An 8 mm upright pin joins an oven's door to each arm of the yoke that carries it. The pin must drop through by hand, yet must not rattle in the arm afterwards. Design the piece that takes up this play and can be released for service.

Datum: the pin's axis at the arm's mid-thickness, z along the pin, y toward the door.

- Arm: 25.4 deep (y -12.7 to 12.7), 9.53 thick, with an 8.2 mm hole
- Door's block: its face lies 8.0 from the datum along z; a 0.5 shim fits between at the lower arm
- Pin: the upper one hangs in this piece by a 90° head, 10 mm across with a 0.3 rim, which must sit flush
- Force to take up the play: about 500 N, adjustable with a screwdriver from the front
- The lower one also carries the door's 80 N
- Painted; indoor use. 800 a year.

Pulling the pin forward while pushing the arm back removes the play, so the piece straddles the arm like a U, and the pin passes through both its cheeks. An M4 screw in the front bears on the arm and draws the pin tight against its hole.

It is milled from S235, 22 × 30.4 × 15 mm. The slot is 10 mm wide, an easy fit on the arm. The cheeks are 2.5 mm thick, which brings them to 7.5 mm from the datum and leaves room for the shim.

The nose is 5 mm thick and gives the screw seven turns of thread. At 500 N the cheeks carry 500 / (2 × 2.5 × 13.8) = 7 MPa beside the pin.

The pin's bore is 8.2 mm, with a 90° countersink 10.6 mm wide that takes the head flush. The front edges are chamfered 1 mm.

The model, in CadQuery:

```python
"""Pivot saddle. Straddles the yoke's arm. Its screw bears on the arm and draws the door's pin tight in it."""

import cadquery as cq

BAR_W = 25.4
PIVOT_D = 8
PIVOT_BORE = 8.2
PIN_HEAD = 1
PIN_LAND = 0.3
PIN_SINK = PIN_HEAD + PIN_LAND
SADDLE_W = 22
SADDLE_H = 15
SADDLE_SLOT = 10
SADDLE_NOSE = 5
SADDLE_EDGE = 1

saddle = (
    cq.Workplane("XY")
    .box(SADDLE_W, BAR_W + SADDLE_NOSE, SADDLE_H)
    .translate((0, -SADDLE_NOSE / 2, 0))
    .edges("|X").edges("<Y")
    .chamfer(SADDLE_EDGE)
    .cut(cq.Workplane("XY").box(SADDLE_W, BAR_W, SADDLE_SLOT))
    .faces(">Z").workplane(origin=(0, 0, 0))
    .cskHole(PIVOT_BORE, PIVOT_D + 2 * PIN_SINK, 90)
    .cut(cq.Workplane("XZ").circle(2).extrude(BAR_W))  # M4
)

result = saddle
```
